Between motor and reducer, a robot's base axis has one pair of gears. We need the larger.

The pinion has 24 teeth, module 1.5, 20°, on a parallel axis 84.75 mm away. The wheel bolts to the flange of the reducer's hollow input: journal 60.01 mm, flange 92 mm across, six M5 threads on an 80 mm circle. From that flange face, the pinion's teeth run from -0.5 to 15.5 mm, and the inner ring of a 60 × 78 ball bearing must be backed at 18 mm. The ring's outside is about 67 mm; the rest of the bearing stands still.

Peak torque is 28 N m, top speed about 800 rpm, reversing all day in grease. Play shows up at the gripper. We cannot grind gear teeth. 300 a year.

The centre distance settles the teeth: 2 × 84.75 / 1.5 = 113, less 24, is 89.

Peak tooth force is 28 N m / 0.067 m = 420 N, which is little for this module. Wear from constant reversing matters more, so the wheel is 16MnCr5, turned, hobbed and case-hardened. The flanks stay unground, and each tooth is hobbed 0.06 mm thin to allow for that.

The rim is 14 mm wide and lies wholly within the pinion's teeth. A hub of 66 mm goes on to 18 mm and backs the bearing's inner ring without touching the rest. The bore is 60.04 mm, a close fit on the journal that centres the teeth. Hardening can move it by more than its 0.03 mm of play, so it is hard-turned to size afterwards, with the wheel held true by its teeth. The six screw heads are sunk 5.5 mm into the face, so nothing stands out towards the bearing.

The model, in build123d:

```python
"""Wheel of the base axis, J1. The reducer's flange face is at z = 198, and the bearing lies towards +z."""

import math
from typing import NamedTuple
from build123d import *

LEAD_IN = 0.5
FIT = 0.04  # the wheel's bore is so much wider than the bearing's
PITCH = {3: 0.5, 4: 0.7, 5: 0.8, 6: 1, 8: 1.25, 10: 1.5, 12: 1.75, 14: 2, 16: 1.5}
CLEARANCE = {3: 3.4, 4: 4.5, 5: 5.5, 6: 6.6, 8: 9, 10: 11, 12: 14, 14: 15.5}
COUNTERBORE = {3: 6.5, 4: 8, 5: 10}
GASKET = 1


def polar(radius, angle):
    return radius * math.cos(math.radians(angle)), radius * math.sin(math.radians(angle))


def ring_of(count, d, start=0):
    return [polar(d / 2, start + 360 * k / count) for k in range(count)]


def up(z, x=0, y=0):
    return Plane((x, y, z), (1, 0, 0), (0, 0, 1))


class Bolting(NamedTuple):
    """Socket screws in one joint face, whose z points to their heads. grip: from that face to the heads. through: the depth of a hole that is tapped right through."""
    size: int
    length: float
    grip: float
    face: Plane
    spots: list
    through: float = 0

    @property
    def thread_depth(self):
        return self.through or math.ceil(2 * (self.length - self.grip + 1.6 * PITCH[self.size])) / 2

    @property
    def drill_depth(self):
        return self.through or self.thread_depth + math.ceil(4 * PITCH[self.size]) / 2

    @property
    def in_cover(self):
        """The same holes in a cover, without the gasket under it."""
        return self._replace(grip=self.grip - GASKET)

    @property
    def heads(self):
        return [self.face.location * Pos(u, v, self.grip) for u, v in self.spots]

    @property
    def threads(self):
        return [{"male": False, "d": self.size, "pitch": PITCH[self.size], "from": list(self.face.from_local_coords((u, v, 0))),
                 "to": list(self.face.from_local_coords((u, v, -self.thread_depth)))} for u, v in self.spots]


MODULE = 1.5
WHEEL_TEETH = 89
BACKLASH = 0.06
WHEEL_Z, WHEEL_WIDTH, WHEEL_HUB, CHAMBER_TOP = 198, 14, (66, 18), 216
J1_BEARING = (60, 78, 10)
WHEEL_BOLTS = Bolting(5, 16, 8.5, up(WHEEL_Z), ring_of(6, 80), 8)
CUT, KEEP = Mode.SUBTRACT, Mode.INTERSECT
ON_FACE = (Align.CENTER, Align.CENTER, Align.MIN)


def polygon(points):
    """A face through (u, v) or (u, v, corner radius)."""
    with BuildSketch() as sketch:
        Polygon(*[p[:2] for p in points], align=None)
        for u, v, radius in (p for p in points if len(p) > 2):
            fillet(sketch.vertices().sort_by_distance((u, v, 0))[0], radius)
    return sketch.face()


def spin(plane, profile, mode=Mode.ADD):
    """Revolves (radius, height) about the plane's z."""
    revolve(Plane(plane.origin, plane.x_dir, -plane.y_dir) * polygon(profile), Axis(plane.origin, plane.z_dir), mode=mode)


def prism(plane, face, start, end, mode=Mode.ADD):
    extrude(plane.offset(start) * face, end - start, dir=plane.z_dir, mode=mode)


def pegs(plane, d, start, end, spots=((0, 0),), mode=Mode.ADD):
    with Locations([plane.location * Pos(u, v, start) for u, v in spots]):
        Cylinder(d / 2, end - start, align=ON_FACE, mode=mode)


def clear(bolts, sunk=0):
    """Clearance holes from the joint face to the heads, and counterbores above them."""
    pegs(bolts.face, CLEARANCE[bolts.size], 0, bolts.grip, bolts.spots, CUT)
    if sunk:
        pegs(bolts.face, COUNTERBORE[bolts.size], bolts.grip, bolts.grip + sunk, bolts.spots, CUT)


def gear_face(teeth):
    """Involute teeth, 20 degrees, with the first on +x."""
    pitch = MODULE * teeth / 2
    base, root, tip = pitch * math.cos(math.radians(20)), pitch - 1.25 * MODULE, pitch + MODULE
    roll = lambda r: math.degrees(math.tan(a := math.acos(base / r)) - a)
    half = lambda r: 90 / teeth - math.degrees(BACKLASH / 2 / pitch) + roll(pitch) - roll(max(r, base))
    foot = max(root, base)
    with BuildLine() as tooth:
        for side in (-1, 1):
            ThreePointArc(*(polar(r, side * half(r)) for r in (foot, pitch, tip)))
            if root < base:
                Line(polar(root, side * half(root)), polar(base, side * half(base)))
        ThreePointArc(*(polar(tip, side * half(tip)) for side in (-1, 0, 1)))
        ThreePointArc(polar(root, half(root)), polar(root, 180 / teeth), polar(root, 360 / teeth - half(root)))
    return Face(Wire([Rot(0, 0, 360 * k / teeth) * edge for k in range(teeth) for edge in tooth.edges()]))


def gear_blank(teeth, bore_d, hub_d, start, rim, end):
    """Teeth from start to rim, and a hub on to end."""
    way, r, tip = math.copysign(LEAD_IN, end - start), bore_d / 2, MODULE * (teeth + 2) / 2
    return [(r + LEAD_IN, start), (tip, start), (tip, rim), (hub_d / 2, rim), (hub_d / 2, end), (r + LEAD_IN, end), (r, end - way), (r, start + way)]


WHEEL_BLANK = gear_blank(WHEEL_TEETH, J1_BEARING[0] + FIT, WHEEL_HUB[0], WHEEL_Z, WHEEL_Z + WHEEL_WIDTH, WHEEL_Z + WHEEL_HUB[1])

with BuildPart() as wheel:
    spin(Plane.XY, [(r + (r > 60), z) for r, z in WHEEL_BLANK])
    clear(WHEEL_BOLTS, WHEEL_WIDTH)
    prism(Plane.XY, gear_face(WHEEL_TEETH), WHEEL_Z - 1, CHAMBER_TOP + 1, KEEP)

result = wheel.part
```
